Two identical shields, one above the other, keep the heat radiated by a hot plate's tray away from the electronics base below.

- Sizes are from the tray's centre. Shade the 280 x 200 mm hot chamber with at least 20 mm to spare on every side, but stay inside the tray's 366 x 286 mm outline.
- Round posts, 8 mm across, hold each shield at (±100, ±76). Their M5 studs are 8 mm long and need 6 mm in the next part.
- Over the upper shield, collars 7.1 mm across keep the tray 6 mm above its flat top face.
- Each post position passes up to 100 N through the shield.
- A soft silicone lead sleeve, 20 mm across, runs down through the centre and must not be chafed.
- Hands can reach the edges when cleaning with isopropanol.
- Yearly need: 1,000.

Bare sheets with air between them suit this job. If all faces have the same emissivity, two in series cut the radiated heat to about a third. I laser-cut them from 1 mm 304, which stays bright without paint and takes only 1 mm of the studs' length.

At 328 x 250 mm, a shield reaches 24 and 25 mm past the chamber. Its left and right edges overhang the posts by 64 mm, so each is bent up at 45° into a 5 mm lip that stiffens it. The lip of the upper shield ends 1.3 mm below the tray, so it could hardly be taller.

The post holes are 5.5 mm. Under a collar that leaves a ring of 15.8 mm², and 100 / 15.8 = 6 MPa is little for 304. The centre hole is 22 mm, 1 mm clear of the sleeve all round. The cut edges are brushed for the hands that meet them.

The model, in CadQuery:

```python
"""Heat shield."""

import math

import cadquery as cq

THIN = 1.0
CLEAR = {3: 3.4, 4: 4.5, 5: 5.5}  # ISO 273 clearance holes


def corners(x, y):
    return [(-x, -y), (x, -y), (-x, y), (x, y)]


POSTS = corners(100, 76)
SHIELD_W, SHIELD_D, SHIELD_LIP = 328, 250, 5
SLEEVE_D = 20

edge, knee = SHIELD_W / 2, SHIELD_W / 2 - SHIELD_LIP
tip = THIN * math.sqrt(0.5)  # the lips stand at 45 degrees
inner_knee = knee - THIN * math.tan(math.radians(22.5))

shield = (
    cq.Workplane("XZ")
    .polyline(
        [
            (-edge, SHIELD_LIP),
            (-knee, 0),
            (knee, 0),
            (edge, SHIELD_LIP),
            (edge - tip, SHIELD_LIP + tip),
            (inner_knee, THIN),
            (-inner_knee, THIN),
            (-edge + tip, SHIELD_LIP + tip),
        ]
    )
    .close()
    .extrude(SHIELD_D / 2, both=True)
)

# bends: inside, then outside
shield = shield.edges("|Y").edges(">>Z[1]").fillet(THIN)
shield = shield.edges("|Y").edges("<Z").fillet(2 * THIN)

shield = (
    shield.faces("<Z")
    .workplane(origin=(0, 0, 0))
    .hole(SLEEVE_D + 2)
    .faces("<Z")
    .workplane(origin=(0, 0, 0))
    .pushPoints(POSTS)
    .hole(CLEAR[5])
)

result = shield
```
